- Job: hold the two flat centre plates of a survey drone parallel near their corners, so that they work as one frame.
- Neighbours: two 2 mm aluminium plates, with inner faces 40 mm apart. Each has a 3.4 mm hole on the post's axis.
- Screws: the M3 × 8 button heads used across the craft, one through each plate, tightened to 1 N m.
- Room: wiring and speed controllers stand nearby; stay within 12 mm across.
- Environment: outdoors, dry, dusty, with constant vibration.
- Quantity: 400 a year.

The 40 mm gap fixes the length, and a screw from each end calls for a thread at each end. I turn the post from 6061-T6 bar and anodise it.

The diameter follows from pressure under the plate. An M3 screw at 1 N m pulls about 1,670 N. On a 6 mm post with 0.3 mm chamfers, the face around a 3.4 mm hole is 13.8 mm², so the pressure is about 120 MPa. A 5 mm post would leave 6 mm² and reach about 270 MPa, which is the yield of the alloy.

The screws reach 6 mm past the plate. I tap 8 mm deep and drill 9.5 mm, so they never bottom, and 21 mm in the middle stays solid.

The part in CadQuery (millimetres):

```python
"""Frame post."""

import cadquery as cq

PITCH = {2: 0.4, 3: 0.5, 4: 0.7, 6.35: 0.706, 8: 0.75, 10: 0.75}  # 6.35 is the SMA thread, 1/4-36 UNS; 8 and 10 are fine panel threads
LEAD_IN = 0.3
CLAMP_H = 13
SADDLE_H = 27
POST_D = 6
POST_H = CLAMP_H + SADDLE_H
POST_TAP = 8


def tapped_hole(body, face, d, depth):
    """A blind tapped hole down from the middle of a face, drilled three pitches deeper."""
    body = body.faces(face).workplane(origin=(0, 0, 0)).hole(d, depth)
    return body.faces(face).workplane(origin=(0, 0, 0)).hole(d - PITCH[d], depth + 3 * PITCH[d])


d = POST_D
height = POST_H
thread = 3
depth = POST_TAP

pillar = cq.Workplane("XY").circle(d / 2).extrude(height).edges("%CIRCLE").chamfer(LEAD_IN)
for face in ("<Z", ">Z"):
    pillar = tapped_hole(pillar, face, thread, depth)

result = pillar
```
